Fingers turn this screw to clamp a plane's blade through a rocking cap. Distances are taken from the centre of the ball on which it presses: the cap's M8 x 1.25 thread lies from 8.7 to 17.7 mm above it when clamped, and the screw must also back off 5.7 mm. The ball sits in a loose pad with a 6 mm seat, whose 0.5 mm rim closes over it to a 5.6 mm opening 1.1 mm above the centre, and the screw leans 30° from the pad's axis. The screw goes in from the top of the cap before the pad is fitted. Torque is 0.4 Nm, the pad's load 290 N, hands may be damp, and 1,500 a year are wanted.

The ball end has to pass through the cap's thread, which is about 6.65 mm at its crests, and still be held by a 5.6 mm rim. A 5.9 mm ball does both. The screw is one piece of C360 brass, turned, knurled and lacquered.

Behind the ball the neck is 3.5 mm thick. It clears the rim up to 33° of lean, 3° more than needed. From 2.8 mm up it flares to the thread, so the thin part is short.

The thread runs from 5 to 20.6 mm above the ball. It fills the cap's whole 9 mm when clamped and keeps about 7 mm engaged when backed off. A 6.2 mm relief under the head lets the thread run out.

The head starts at 23.1 mm, 5.4 above the cap, which leaves travel for tightening. It is 13.5 mm across with 36 straight flutes. At 0.4 Nm that asks for 0.4 / 0.0135 = 30 N from each of two fingers. A low dome suits the palm.

CAD program (FreeCAD, mm):

```python
"""Cap screw."""

import math

import FreeCAD as App
import Part
from FreeCAD import Vector

BREAK = 0.3
M8 = 8
M8_LEAD_IN = 0.9
HEAD_D, HEAD_H, HEAD_DOME, HEAD_FLUTES, HEAD_OVER_BALL = 13.5, 5, 1.8, 36, 23.1
BALL_D, BALL_NECK, FLARE_OVER_BALL, THREAD_OVER_BALL, HEAD_NECK, HEAD_NECK_L = 5.9, 3.5, 2.8, 5, 6.2, 2.5
FLUTE_DEPTH = 0.4


def dome(diameter, height):
    """Radius of the sphere that gives a head this crown."""
    return (diameter**2 / 4 + height**2) / (2 * height)


def flutes(diameter, count, low, high):
    """The 90 degree grooves of a straight knurl."""
    r = diameter / 2
    square = Part.makePolygon([
        Vector(r - FLUTE_DEPTH, 0, low),
        Vector(r, -FLUTE_DEPTH, low),
        Vector(r + FLUTE_DEPTH, 0, low),
        Vector(r, FLUTE_DEPTH, low),
        Vector(r - FLUTE_DEPTH, 0, low),
    ])
    flute = Part.Face(square).extrude(Vector(0, 0, high - low))
    return [flute.rotated(Vector(0, 0, 0), Vector(0, 0, 1), i * 360 / count) for i in range(count)]


RELIEF_Z, HEAD_RIM = HEAD_OVER_BALL - HEAD_NECK_L, HEAD_OVER_BALL + HEAD_H

bottom = Vector(0, 0, -BALL_D / 2)
top = Vector(0, 0, HEAD_RIM + HEAD_DOME)

points = [
    # neck
    Vector(BALL_NECK / 2, 0, math.sqrt(BALL_D**2 - BALL_NECK**2) / 2),
    Vector(BALL_NECK / 2, 0, FLARE_OVER_BALL),
    # thread
    Vector(M8 / 2 - M8_LEAD_IN, 0, THREAD_OVER_BALL),
    Vector(M8 / 2, 0, THREAD_OVER_BALL + M8_LEAD_IN),
    # relief
    Vector(M8 / 2, 0, RELIEF_Z - M8_LEAD_IN),
    Vector(HEAD_NECK / 2, 0, RELIEF_Z),
    Vector(HEAD_NECK / 2, 0, HEAD_OVER_BALL),
    # head
    Vector(HEAD_D / 2 - BREAK, 0, HEAD_OVER_BALL),
    Vector(HEAD_D / 2, 0, HEAD_OVER_BALL + BREAK),
    Vector(HEAD_D / 2, 0, HEAD_RIM),
]

# ball
ball_arc = Part.Arc(bottom, Vector(BALL_D / 2, 0, 0), points[0]).toShape()

# dome
dome_r = dome(HEAD_D, HEAD_DOME)
half_angle = math.asin(HEAD_D / 2 / dome_r) / 2
dome_middle = top + Vector(dome_r * math.sin(half_angle), 0, dome_r * (math.cos(half_angle) - 1))
dome_arc = Part.Arc(points[-1], dome_middle, top).toShape()

axis = Part.LineSegment(top, bottom).toShape()
profile = Part.Wire([ball_arc] + Part.makePolygon(points).Edges + [dome_arc, axis])

screw = Part.Face(profile).revolve(Vector(0, 0, 0), Vector(0, 0, 1), 360)
screw = screw.cut(flutes(HEAD_D, HEAD_FLUTES, HEAD_OVER_BALL, HEAD_RIM + HEAD_DOME))

result = screw
Part.show(result)
```
